A laboratory instrument of about 4 kg is lowered by hand over a central post on its bracket, and must then not turn on that post. Five pegs under its plastic floor see to this: each screws into an M3 insert, 5 mm long and 4 mm across, flush with the floor, and drops into a bracket hole that is made for a 5.4 mm pin and is 8 mm deep. The floor stands 0.2 mm above the bracket. The pegs carry no weight, only sideways knocks, and the operator can't see the holes while lowering. With five in each instrument, 3,000 are needed a year.

It has to find a hidden hole and then fit it closely. The shank is therefore 5.4 mm thick only at its root and narrows evenly to 4.6 mm near the tip, where a 0.4 mm chamfer leads it in. It finds the hole with 0.8 mm to spare and loses its play only as the instrument comes down.

The shank is 8 mm long. With the floor 0.2 mm up, it enters by 7.8 mm and can't touch bottom, so it never lifts the instrument off its seats.

Its shoulder is wider than the 4 mm insert and bears on the floor round it, so a knock doesn't work on the thread alone. A neck of 2.2 mm lets the M3 thread run out and the shoulder seat. A round, smooth shank alone would give no tool a hold to tighten the peg, and pliers would scar the face that has to fit the hole. Its tip therefore has a screwdriver slot, 0.9 mm wide and 1 mm deep, which takes a 0.8 mm blade. Free-cutting steel is turned and threaded from bar, slotted, then blackened against rust.

CAD program (build123d, mm):

```python
"""Peg. It drops into a hole of the bracket on the chromatograph."""

from build123d import *

base_bottom = 8
peg_d = 5.4
peg_taper = 0.4
peg_neck = 2.2
peg_stud = 5
peg_slot = (0.9, 1)  # width and depth, for a 0.8 mm blade
thread_relief = 1.1


def outline(plane, *corners, inset=0):
    """A sketch through corners (u, v) or (u, v, radius), moved inward by inset."""
    with BuildSketch(plane) as sketch:
        with BuildLine():
            Polyline(*[c[:2] for c in corners], close=True)
        make_face()
        for c in corners:
            if len(c) == 3:
                fillet(sketch.vertices().sort_by_distance((c[0], c[1], 0))[0], c[2])
        if inset:
            offset(amount=-inset, kind=Kind.INTERSECTION)
    return sketch.sketch


def half_section(*corners):
    """The sketch (radius, z) of a round piece."""
    return outline(Plane.XZ, *corners)


d = peg_d

with BuildPart() as peg:
    revolve(half_section((0, -base_bottom), (d / 2 - 2 * peg_taper, -base_bottom), (d / 2 - peg_taper, peg_taper - base_bottom), (d / 2, 0),
                         (peg_neck / 2, 0), (peg_neck / 2, thread_relief), (1.5, thread_relief), (1.5, peg_stud - 0.4), (1.1, peg_stud), (0, peg_stud)), Axis.Z)
    # screwdriver slot in the tip
    with Locations((0, 0, -base_bottom)):
        Box(d, *peg_slot, align=(Align.CENTER, Align.CENTER, Align.MIN), mode=Mode.SUBTRACT)

result = peg.part
```
